A bench grinder's mains switch needs a mounting plate on the front of its metal base. The switch is a two-pole rocker that snaps into a cut-out of 28.5 x 22 mm; its latches grip behind a 2.5 mm panel, and its bezel covers 37 x 30 mm. The base has a window of 33 x 24 mm behind it and two M5 threads, 29 mm to each side of the switch's centre, for pan-head screws with 9.5 mm heads. The flat there gives room for 85 x 48 mm. Mains terminals sit just behind the plate, and grit and knocks come from the front. 50,000 are wanted each year.

Live terminals sit close behind this part, so it is moulded in flame-retardant ABS, which insulates the switch from the metal base. Injection moulding makes the outline, cut-out and screw holes in one shot.

The thickness is 2.5 mm throughout, because that is where the switch's latches grip; an even wall also moulds flat. The outline is an oval of 77 x 43 mm. It covers the 33 x 24 mm window with a wide margin and leaves 6.75 mm of plastic outside each 5.5 mm screw hole. The screw heads clear the bezel by 29 − 4.75 − 18.5 = 5.75 mm. The outer front edge is rounded to 1 mm, so that a knock or a sleeve slides off.

The part in FreeCAD (millimetres):

```python
"""Switch plate."""

import FreeCAD as App
import Part
from FreeCAD import Vector

CLEAR_M5 = 5.5
PANEL_SIZE = (77, 43)
PANEL_T = 2.5
PANEL_PITCH = 58
SWITCH_CUTOUT = (28.5, 22)

length, width = PANEL_SIZE
r = width / 2
x = length / 2 - r
outline = Part.Wire([
    Part.LineSegment(Vector(-x, -r, 0), Vector(x, -r, 0)).toShape(),
    Part.Arc(Vector(x, -r, 0), Vector(x + r, 0, 0), Vector(x, r, 0)).toShape(),
    Part.LineSegment(Vector(x, r, 0), Vector(-x, r, 0)).toShape(),
    Part.Arc(Vector(-x, r, 0), Vector(-x - r, 0, 0), Vector(-x, -r, 0)).toShape(),
])

# The rim is rounded before the openings are cut, so only the outer edge is filleted
plate = Part.Face(outline).extrude(Vector(0, 0, PANEL_T))
rim = [e for e in plate.Edges if e.CenterOfMass.z > PANEL_T - 0.001]
plate = plate.makeFillet(1, rim)

cutout_x, cutout_y = SWITCH_CUTOUT
openings = [
    Part.makeBox(cutout_x, cutout_y, PANEL_T, Vector(-cutout_x / 2, -cutout_y / 2, 0))
]
for hole_x in (-PANEL_PITCH / 2, PANEL_PITCH / 2):
    openings.append(Part.makeCylinder(CLEAR_M5 / 2, PANEL_T, Vector(hole_x, 0, 0)))

result = plate.cut(openings)
Part.show(result)
```
